A small eight-stage scissor lift carries a camera. Its crossing arms lie in two layers on each side, and this is the standard arm.

- Three pivots in line, at -152.5, 0 and +152.5 mm from the arm's middle.
- Each pivot takes a pressed bronze bush, 21 mm long overall. From the face toward the other layer it has a flange 18 mm across and 0.5 thick, a 16.04 mm seat 2 mm long, then 11.04 mm to its far end, which stands 0.5 mm proud.
- Folded, parallel arms lie 40.6 mm apart, centre to centre, and must not touch.
- No more than 25 mm of arm beyond the end pivots.
- Worst load, folded: about 1,200 N along the arm at an end pivot, and up to 165 N across it.
- At most 0.3 kg each, as the lift raises all of them.
- Damp indoor air, wiped down.
- 6,000 a year.

The load across its end bends the arm at its middle pivot: 165 × 152.5 is about 25 N m. Strength is easy to get; mass and folded height set the section.

I use 304 rectangular tube, 40 × 20 mm with a 0.8 mm wall. The 40 mm depth leaves 0.6 mm between folded arms, and the 20 mm width suits the bush. Less the bush holes and the rounded corners, the section modulus is about 945 mm³, so bending makes 27 MPa, and the load along the arm adds about 17. The arm weighs about 0.25 kg. Stainless needs no coating in damp air.

The tube is sawn to 345 mm, which leaves 20 mm beyond each end pivot. Each pivot has a 16 mm hole in the wall toward the other layer and an 11 mm hole in the far wall. Both walls then hold the bush, which can't tilt as it could in one 0.8 mm sheet. All three pivots are drilled and reamed in one jig, since their spacing must match from arm to arm.

The part in CadQuery (millimetres):

```python
"""Scissor arm. Its +z wall faces the other layer of arms."""

import cadquery as cq

ARM_SPAN = 305  # end pivot to end pivot
ARM_LENGTH, ARM_DEPTH, ARM_THICK, ARM_CORNER = 345, 40, 20, 1.5
ARM_WALL = 0.8
BUSH_SEAT = 16
BUSH_TIP = 11
ARM_HOLES = [(k * ARM_SPAN / 2, 0) for k in (-1, 0, 1)]

bore = (
    cq.Workplane("XY")
    .box(ARM_LENGTH, ARM_DEPTH - 2 * ARM_WALL, ARM_THICK - 2 * ARM_WALL)
    .edges("|X")
    .fillet(ARM_CORNER - ARM_WALL)
)
tips = cq.Workplane("XY").pushPoints(ARM_HOLES).circle(BUSH_TIP / 2).extrude(ARM_THICK, both=True)
seats = cq.Workplane("XY").pushPoints(ARM_HOLES).circle(BUSH_SEAT / 2).extrude(ARM_THICK)  # H7 seats of the bushes

arm = (
    cq.Workplane("XY")
    .box(ARM_LENGTH, ARM_DEPTH, ARM_THICK)
    .edges("|X")
    .fillet(ARM_CORNER)
    .cut(bore)
    .cut(tips)
    .cut(seats)
)

result = arm
```
